- Job: closes the opening over the battery and sensor bay of an unmanned aircraft, and comes off before every flight.
- Datum: x aft from the nose, z up from the ground.
- Opening in the deck: x 150 to 666. Half width 88 at x 150, 117 at 300, 127 at 470 and 128 at 666; front corners R35, rear corners R60.
- The outside must continue the deck's. Its sections are superellipses about z 280 (half width, crown, exponent): x 150: 100, 403, 2.2; x 300: 129, 434, 2.3; x 450: 142, 438, 2.5; x 640: 146, 440, 3.2.
- A ledge with a soft seal lies 1.4 mm under the deck's outside.
- Held by M4 screws at x 654, y ±52, each through a latch plate 34 x 11 x 1.5, and a draw latch on each side at x 172. The latch's middle is on the deck at y ±99, z 329; its keeper has a foot 7 x 8 that lies from 16.5 to 24.5 mm further up the flank.
- Load: 800 Pa of suction.
- Rain, sun and petrol splashes.
- 80 a year.

The hatch has to match a doubly curved deck, stay light and survive petrol. I form it from 1.5 mm PET sheet, which petrol doesn't crack, over a mould of the deck's own shape. The hatch's surface is about 1.2 times its plan, so the sheet draws down to about 1.2 mm. The router then cuts the outline.

The outline is the opening less 0.6 mm all round, which leaves room for paint and for trimming error. At 1.2 mm the sheet ends 0.2 mm above the ledge, so the seal takes up the contact and the outside stays flush.

Suction on about 0.12 m² is 800 x 0.12 = 96 N, or some 24 N at each of the four fixings. The curvature stiffens the sheet, so I add no ribs. The two rear holes are 4.5 mm, for M4 with room to shift, and are drilled square to the surface so that the latch plates under the heads sit flat. The front end needs no holes, because the latches' keepers are bonded on. With the latches at y ±99, z 329 they have almost nothing to hold on: the hatch's edge lies about 23 mm up the flank from the latch's middle, so only some 1.5 mm of each keeper's 8 mm foot is on the hatch, and the rest is over the deck. So I ask the deck's designer to move both latches 10 mm up the flank, to y ±96, z 339, before any are bonded; the keepers move with them. The edge then lies about 13 mm from the latch's middle and the foot starts at 16.5 mm, which puts the whole foot on the hatch. A move of 8 mm isn't quite enough: the hatch's front corner is still rounding off at x 172, and the foot's forward corner would stand some 0.7 mm over the edge. The hatch's own shape stays the same.

The part in CadQuery (millimetres):

```python
"""Front hatch."""

import math
import cadquery as cq

LEFT, RIGHT = -1, 1
SIDES = (LEFT, RIGHT)
FAR = 2000  # a cut that goes right through
SEAM = 0.3  # glue line between two formed halves
DRAFT = 2  # of formed shells at their seam
TRIM_R = 3.5  # inside corners that the router leaves
CLEAR = {3: 3.4, 4: 4.5, 5: 5.5, 6: 6.6}  # clearance holes
POD_SEAM_Z = 280
POD_END_X = 1282
POD = (POD_SEAM_Z, (
    (0, 9, 271, 289, 2.0, 2.0),
    (5, 24, 256, 304, 2.0, 2.0),
    (18, 41, 239, 326, 2.1, 2.0),
    (44, 60, 225, 351, 2.3, 2.1),
    (150, 100, 205, 403, 2.8, 2.2),
    (300, 129, 195, 434, 3.3, 2.3),
    (450, 142, 195, 438, 3.7, 2.5),
    (640, 146, 198, 440, 4.0, 3.2),
    (850, 146, 203, 442, 4.0, 3.8),
    (1050, 138, 208, 421, 4.0, 3.7),
    (1180, 106, 221, 400, 3.6, 3.2),
    (POD_END_X, 61, 246, 384, 3.2, 3.0),
))
POD_WALL = 1.2
POD_STEP = 22
HATCH = ((150, 88, 35), (300, 117, 400), (470, 127, 900), (666, 128, 60))
HATCH_GAP = 0.6
LATCHED_SCREWS = (654, 52)  # through a latch plate


def through(rows, x):
    """The row at x, on smooth curves that pass through the rows and never overshoot them; straight on past the ends."""
    k = min(max(sum(row[0] <= x for row in rows) - 1, 0), len(rows) - 2)
    step = rows[k + 1][0] - rows[k][0]
    t = (x - rows[k][0]) / step
    out = []
    for i in range(1, len(rows[0])):
        before, here, after = ((rows[j + 1][i] - rows[j][i]) / (rows[j + 1][0] - rows[j][0]) for j in (max(k - 1, 0), k, min(k + 1, len(rows) - 2)))
        p, q = (2 * here * other / (here + other) if here * other > 0 else 0 for other in (before, after))
        a, b = rows[k][i], rows[k + 1][i]
        curve = (1 + 2 * t) * (1 - t) ** 2 * a + t * (1 - t) ** 2 * step * p + t * t * (3 - 2 * t) * b + t * t * (t - 1) * step * q
        out.append(curve if 0 <= t <= 1 else a + (b - a) * t)
    return out


def skin_point(x, turn, inset=0.0):
    """A point of the pod's upper half, the deck: turn runs from 0 at the right seam to 180 at the left."""
    seam_z, rows = POD

    def point(x, turn):
        half, _, top, _, n = through(rows, x)
        high = top - seam_z
        c, s = math.cos(math.radians(turn)), math.sin(math.radians(turn))
        r = (abs(c) ** n + abs(s) ** n) ** (-1 / n)
        lean = math.tan(math.radians(DRAFT)) * high * r * s * (1 - r * s)
        return (half - lean) * r * c, seam_z + high * r * s

    (y, z), (y0, z0), (y1, z1), (y2, z2) = point(x, turn), point(x, turn - 0.1), point(x, turn + 0.1), point(x + 0.1, turn)
    run = math.hypot(y1 - y0, z1 - z0)
    ny, nz = (z1 - z0) / run, (y0 - y1) / run
    taper = abs((y2 - y) * ny + (z2 - z) * nz) / 0.1
    depth = inset * math.hypot(1, taper)
    return cq.Vector(x, y - ny * depth, seam_z if turn in (0, 180) else z - nz * depth)


def half_girth(x, inset, rim=0.0):
    """The curve over the deck at x, from rim off the seam on the right to the same on the left."""
    points = [skin_point(x, turn, inset) for turn in range(0, 181, 10)]
    for end in (0, -1):
        points[end] += cq.Vector(0, 0, rim)
    return cq.Edge.makeSpline(points, parameters=list(range(len(points))))


def between(a, b):
    """The outline between two curves that run the same way."""
    return cq.Wire.assembleEdges([
        a,
        cq.Edge.makeLine(a.endPoint(), b.endPoint()),
        b,
        cq.Edge.makeLine(b.startPoint(), a.startPoint()),
    ])


def deck_turn(x, y):
    """How far round the deck the point over y lies."""
    low, high = 0, 180
    for _ in range(24):
        turn = (low + high) / 2
        low, high = (turn, high) if skin_point(x, turn).y > y else (low, turn)
    return turn


def deck_seat(x, turn):
    """A plane on the outside of the deck: x aft, z outward."""
    along = skin_point(x + 1, turn) - skin_point(x - 1, turn)
    across = skin_point(x, turn - 1) - skin_point(x, turn + 1)
    return cq.Plane(skin_point(x, turn), along, along.cross(across))


def plan(corners, along=0.0, across=0.0):
    """A symmetric outline from its corners (x, half width, radius), grown along and across."""
    last = len(corners) - 1
    right = [(x + along * ((k == last) - (k == 0)), half + across, max(r + across, TRIM_R)) for k, (x, half, r) in enumerate(corners)]
    return rounded([(x, -y, r) for x, y, r in right] + right[::-1])


def rounded(corners):
    """The outline through corners (x, y, radius)."""
    points = [cq.Vector(x, y, 0) for x, y, _ in corners]
    face = cq.Face.makeFromWires(cq.Wire.makePolygon(points, close=True))
    for point, (_, _, r) in zip(points, corners):
        corner = min(face.Vertices(), key=lambda v: (v.Center() - point).Length)
        face = face.fillet2D(r, [corner])
    return face.outerWire()


def loft_stations(x0, x1, step):
    """Where a long loft has its sections: closer together toward its ends, which keeps them fair."""
    count = max(round((x1 - x0) / step), 4)
    return [x0 + (x1 - x0) * (1 - math.cos(math.pi * k / count)) / 2 for k in range(count + 1)]


def half_shell(x0, x1, outer, inner, step):
    """The upper half of the pod, between two depths under its outside."""
    sections = [
        between(half_girth(x, outer, SEAM / 2), half_girth(x, inner, SEAM / 2))
        for x in loft_stations(x0, x1, step)
    ]
    return cq.Workplane(obj=cq.Solid.makeLoft(sections))


outline = cq.Workplane("XY").add(plan(HATCH, -HATCH_GAP, -HATCH_GAP)).toPending().extrude(FAR)

screw_x, screw_y = LATCHED_SCREWS
screws = cq.Workplane("XY")
for side in SIDES:
    seat = deck_seat(screw_x, deck_turn(screw_x, side * screw_y))
    screws = screws.union(cq.Workplane(seat).cylinder(8 * POD_WALL, CLEAR[4] / 2))

lid = (
    half_shell(HATCH[0][0] - POD_STEP, HATCH[-1][0] + POD_STEP, 0, POD_WALL, POD_STEP)
    .intersect(outline)
    .cut(screws)
)

result = lid
```
